One a year: the left upright of a robot arm's shoulder. It holds the shoulder's shaft still on a rotating base plate, so the joint's full torque goes through it: 47 N m rated, 70 at peak.

From the shaft's axis, x forward and y up: the shaft is 24.95 mm, with a 56 mm flange and six M4 screws on 44 mm. The base plate's edge is 8 mm thick and centred at y = −72.5. It takes M4 screws at x = 4, 24, 60 and 74; the edge between them is free. Under the plate, centred at x = 42, a 56 mm flange just reaches our inner face, with its top at y = −76.5. A fixed surface lies at y = −82. Button heads of M4 screws stand on it, up to y = −79.8, and the foot passes over them as the base plate turns. From 69 mm behind the base plate's axis, a fixed deck lies higher, at y = −70, and the cheek's rear must swing over it.

Gearbox screws behind the cheek, at (−2, −61), (−18, −60) and (22, −39), must be reachable with a driver. A cable loom crosses near (60, −47) in a grommet for an 18 mm hole, and its tie post needs two M3 threads beside the flange.

Torque enters at the flange and must leave through the foot without slip, because any play there is magnified at the hand. Two 4 mm dowels carry it, 53 mm apart: 70 / 0.053 = 1,320 N each, or 41 MPa on the wall of an 8 mm plate. Polycarbonate would creep under that, so I mill the cheek from aluminium 6061-T6.

The dowel holes are drilled and reamed with the base plate screwed on, and the two stay a pair. Four M4 screws clamp the foot.

The foot reaches to y = −79, which leaves metal under the screws and 3 mm to the surface below, but only 0.8 mm over the screw heads on it, so the foot can't go deeper. Behind the foot the edge rises to about −68, to swing over the deck. In the middle it arches up to −75.5 to clear the flange underneath.

Six M4 threads take the shaft's flange. Three 8.5 mm holes let a driver through to the gearbox screws. The loom has its 18 mm hole, and the post its two M3 threads.

CAD program (FreeCAD, mm):

```python
"""Drive cheek."""

import math
import FreeCAD as App
import Part
from FreeCAD import Vector

CLEAR = {3: 3.4, 4: 4.5, 5: 5.5, 6: 6.6}
JOINT_BUSH = (25, 28, 7.5, 35, 1.5)
LOOM_HOLE, LOOM_HOLE_D = (60, -47), 18  # in the drive cheek, from the shoulder
LOOM_SCREWS = [(0, -10), (0, 10)]
TURRET_POST = App.Placement(Vector(16, -31, 0), App.Rotation(Vector(0, 0, 1), 117))
BARREL_SCREWS = [(2, -61), (-14, -61), (25, -37.5)]
SHAFT_FLANGE_T = 4
SHAFT_PCD = 44
TURRET_X = 324
TOOL_Z = 238
TURRET_PLATE_Z = TOOL_Z + JOINT_BUSH[4] + SHAFT_FLANGE_T
TURRET_T, TURRET_SCREW_XS, CHEEK_SKIRT = 8, (-38, -18, 18, 32), 2.5
TURRET_DOWEL = (4, 20)
TURRET_DOWEL_XS = (-28, 25)
SHOULDER_X, SHOULDER_Z = 282, 320
ARM_SLOPE = 4
FORK_T = 8
Z = Vector(0, 0, 1)


def ring_of(pcd, count=4, start=45):
    return [polar(pcd / 2, start + 360 * k / count) for k in range(count)]


def polar(radius, angle):
    return (radius * math.cos(math.radians(angle)), radius * math.sin(math.radians(angle)))


def outline(corners, radius):
    """A face through corners (x, y) or (x, y, radius), rounded."""
    points = [Vector(*c[:2]) for c in corners]
    arcs = []
    for k, (corner, p) in enumerate(zip(corners, points)):
        r = corner[2] if len(corner) > 2 else radius
        a, b = (points[k - 1] - p).normalize(), (points[(k + 1) % len(points)] - p).normalize()
        half = a.getAngle(b) / 2
        arcs.append((p + a * (r / math.tan(half)), p + (a + b).normalize() * (r / math.sin(half) - r), p + b * (r / math.tan(half))))
    edges = []
    for arc, following in zip(arcs, arcs[1:] + arcs[:1]):
        edges.append(Part.Arc(*arc).toShape())
        if (arc[2] - following[0]).Length > 1e-6:
            edges.append(Part.LineSegment(arc[2], following[0]).toShape())
    return Part.Face(Part.Wire(edges))


def plate(corners, thickness, radius):
    return outline(corners, radius).extrude(Z * thickness)


def holes(d, points):
    """Cylinders to cut right through the cheek."""
    return [Part.makeCylinder(d / 2, FORK_T + 2, Vector(*p) - Z) for p in points]


def fork_holes(turn):
    """The joint shaft's seat, and holes through which a driver reaches the barrel's screws."""
    turned = App.Rotation(Z, turn)
    return holes(JOINT_BUSH[0], [(0, 0)]) + holes(8.5, [turned.multVec(Vector(*p)) for p in BARREL_SCREWS])


def flange_threads(turn, post):
    """For the joint shaft's flange, and for the loom's post beside it."""
    return holes(4, ring_of(SHAFT_PCD, 6, turn)) + holes(3, [post.multVec(Vector(x, y, 0)) for x, y in LOOM_SCREWS])


def in_foot(xs):
    """Places on the turret plate's edge, from the shoulder's axis."""
    return [(TURRET_X - SHOULDER_X + x, TURRET_PLATE_Z + TURRET_T / 2 - SHOULDER_Z) for x in xs]


def turret_fork():
    """About the shoulder's axis. The foot reaches below its screws, and arches over the spindle's flange."""
    foot, ahead = TURRET_PLATE_Z - SHOULDER_Z, TURRET_X - SHOULDER_X
    low, arch = foot - CHEEK_SKIRT, foot + 1
    fork = plate([(-3, low), (ahead - 13, low), (ahead - 7, arch), (ahead + 7, arch), (ahead + 13, low), (ahead + 39, low), (ahead + 42, -42), (ahead + 40, 0), (16, 30, 20), (-28, 30, 20), (-44, 10), (-44, -48), (-26, -67.5), (-12, -68.5)], FORK_T, 5)
    return fork.cut(fork_holes(-ARM_SLOPE) + holes(CLEAR[4], in_foot(TURRET_SCREW_XS)))


# On the left, in metal: the shoulder's whole torque enters by the shaft's flange and leaves by two dowels and four screws
cheek = turret_fork().cut(
    flange_threads(-ARM_SLOPE, TURRET_POST)
    + holes(TURRET_DOWEL[0], in_foot(TURRET_DOWEL_XS))
    + holes(LOOM_HOLE_D, [LOOM_HOLE])
)

result = cheek
Part.show(result)
```
